By hand, this piece lifts the middle of a suction pad and keeps it lifted. Its axis runs along x through a plastic housing, in two 6.3 mm round seats between 52 and 60 mm either side of centre; the seat at +x flares outwards at 18 degrees, so that a shaped piece can be threaded in. Two hooks, 27 mm either side of centre, must rise 5 to 6 mm against a pull that grows to 360 N. At −x a bought push-on ring for a plain 6 mm shaft bears on the housing at 60.4 mm. The housing's round lower step, 68 mm in radius, has its top 6.5 mm below the axis and can serve as a stop; the table is 22 mm below. The hand gives at most 50 N. Wet hands and shampoo are normal. Our bender takes only plain wire. Output is 50,000 a year.

Handle, shaft and crank are one 6 mm rod of S355, bent, cut, chamfered and nickel plated against the wet. No joint has to carry the torque.

The crank is offset 3 mm, which gives nearly 6 mm of lift over half a turn. It is 60 mm long, so both hooks sit on its straight part. Each takes 180 N, 25 mm from its seat: 4.5 N m, or 210 MPa in the rod. The ramps slope at 18 degrees to pass the flared seat.

The handle reaches 67 mm from the axis. With friction the pull needs at most 1.5 N m, or 27 N at 55 mm. It lands on the step 12.4 degrees below level on either side, so the crank stops past its top and the pull holds it. Two kinks leave up to 15 mm for the fingers under the locked handle; released, the tip clears the table by 1 mm. Every bend has the same 6.5 mm radius.

CAD program (FreeCAD, mm):

```python
"""Lever."""

import FreeCAD as App
import Part
from FreeCAD import Vector
from math import cos, radians, sin, tan

ROD_D, BEND_R, ROD_CHAMFER = 6, 6.5, 0.5
TIP_X, HANDLE_X = -65, 64.7
HANDLE = [(33.5, 0), (15.5, 29), (20, -11)]  # length and slope of each straight
THROW, CRANK_L, RAMP = 3, 60, 18
RAMP_L = THROW / tan(radians(RAMP))


def lever_corners():
    """The corners of the lever's centre line, from the tip over the crank to the handle's end."""
    half = CRANK_L / 2
    points = [Vector(x, 0, z) for x, z in ((TIP_X, 0), (-half - RAMP_L, 0), (-half, -THROW), (half, -THROW), (half + RAMP_L, 0), (HANDLE_X, 0))]
    for length, slope in HANDLE:
        a = radians(slope)
        points.append(points[-1] + Vector(0, -length * cos(a), -length * sin(a)))
    return points


def bent_path(points, radius):
    """A wire of straights through the points, with an arc of the given radius at each corner."""
    edges, start = [], points[0]
    for before, corner, after in zip(points, points[1:], points[2:]):
        u, v = (corner - before).normalize(), (after - corner).normalize()
        half_angle = u.getAngle(v) / 2
        setback = radius * tan(half_angle)
        arc_start, arc_end = corner - u * setback, corner + v * setback
        arc_middle = corner + (v - u).normalize() * (radius / cos(half_angle) - radius)
        edges.append(Part.makeLine(start, arc_start))
        edges.append(Part.Arc(arc_start, arc_middle, arc_end).toShape())
        start = arc_end
    edges.append(Part.makeLine(start, points[-1]))
    return Part.Wire(edges)


path = bent_path(lever_corners(), BEND_R)

profile = Part.Wire(Part.makeCircle(ROD_D / 2, Vector(TIP_X, 0, 0), Vector(1, 0, 0)))
rod = path.makePipeShell([profile], True, False)

end_edges = [edge for face in rod.Faces if isinstance(face.Surface, Part.Plane) for edge in face.Edges]
result = rod.makeChamfer(ROD_CHAMFER, end_edges)
Part.show(result)
```
